After winding, each slot of a servo motor's stator must be shut toward the rotor, and the two coils that share it must be kept apart, as they belong to different phases at 210 V. The slot runs along a 48 mm stack. Its mouth is 1.8 mm wide at the 11.9 mm bore radius, it opens out behind the tooth shoes, whose backs lie 12.6 mm from the motor's axis, square to the 4.4 mm wide teeth, and ends at radius 19.3 mm. A 0.2 mm film lines it, mouth included, and the winding needle leaves a 1.3 mm lane between the coils. The end turns stand 7 mm out of the stack, and the winding runs at about 110 C. Nine slots a motor make 3,600 pieces a year.

One constant section does both jobs, so the wedge is a length sawn from extruded PBT-GF30 V0 profile and pushed in from the end.

The section is a T with a nose. The nose is 1.2 mm wide and lies in the mouth between its two films, which are 1.4 mm apart; it starts at radius 12.1 mm, so it stays 0.2 mm behind the stator's bore. The head is 0.5 mm thick and about 4 mm wide. It bears on the lined shoes from behind, so the wedge can't fall toward the rotor. The stem is 1 mm thick, fits the needle's 1.3 mm lane and reaches to radius 18.9 mm, 0.2 mm short of the film at the slot's back.

The wedge needs this play on its way in. So small an extruded profile varies by about 0.1 mm either way, so with a nose of 1.4 mm and a stem to radius 19.1 mm, which leave none, many a length would jam or tear the film. Now the largest profile still has 0.1 mm to spare in the mouth and at the slot's back. The smallest leaves 0.3 mm at the back, still too narrow for the 0.315 mm winding wire to slip through. The head keeps its 0.5 mm, as behind it lie only the coils' wires, which aren't varnished yet and give way.

At 60 mm the wedge stands 6 mm out of the stack at each end, so it also parts the coils where they turn.

The model, in CadQuery:

```python
"""Slot wedge."""

import math
import cadquery as cq

SLOTS, SHEETS, SHEET_T = 9, 96, 0.5  # a sheet is added or left out until the bonded stack has its length within 0.25
TOOTH_W = 4.4
SHOE_AT = 12.6
SLOT_BACK = 19.3
SLOT_MOUTH = 1.8
SLOT_R = 0.5
LINER_T = 0.2
LINER_END = 12.1
WEDGE_HEAD, WEDGE_STEM, WEDGE_PROUD = 0.5, 1, 6  # the head shuts the slot, the stem parts its two phases
WEDGE_PLAY = 0.2  # between the films in the mouth, and at the slot's back; the extruded profile varies by 0.1 either way
STACK_L = SHEETS * SHEET_T
COIL_IN = SHOE_AT + LINER_T + WEDGE_HEAD


def polar(r, angle, side=0):
    """The point r out at that angle, and side to the left of it."""
    c, s = math.cos(math.radians(angle)), math.sin(math.radians(angle))
    return (r * c - side * s, r * s + side * c)


def along_shoe(inset, y):
    """In the slot about +x, on its -y side: the point at y that lies inset behind the shoe."""
    x0, y0 = polar(SHOE_AT + inset, -180 / SLOTS)
    return (x0 + (y - y0) * math.tan(math.radians(180 / SLOTS)), y)


def wedge_outline():
    """A nose in the slot's mouth, a head on the liner's lips and a stem between the coils."""
    nose, stem = LINER_T + WEDGE_PLAY / 2 - SLOT_MOUTH / 2, -WEDGE_STEM / 2
    head = [polar(x, -180 / SLOTS, TOOTH_W / 2 + SLOT_R) for x in (SHOE_AT + LINER_T, COIL_IN)]
    side = [(LINER_END, nose), along_shoe(LINER_T, nose), *head, along_shoe(COIL_IN - SHOE_AT, stem), (SLOT_BACK - LINER_T - WEDGE_PLAY, stem)]
    return [*side, *[(x, -y) for x, y in side[::-1]]]


result = cq.Workplane("XY").polyline(wedge_outline()).close().extrude(STACK_L + 2 * WEDGE_PROUD)
```
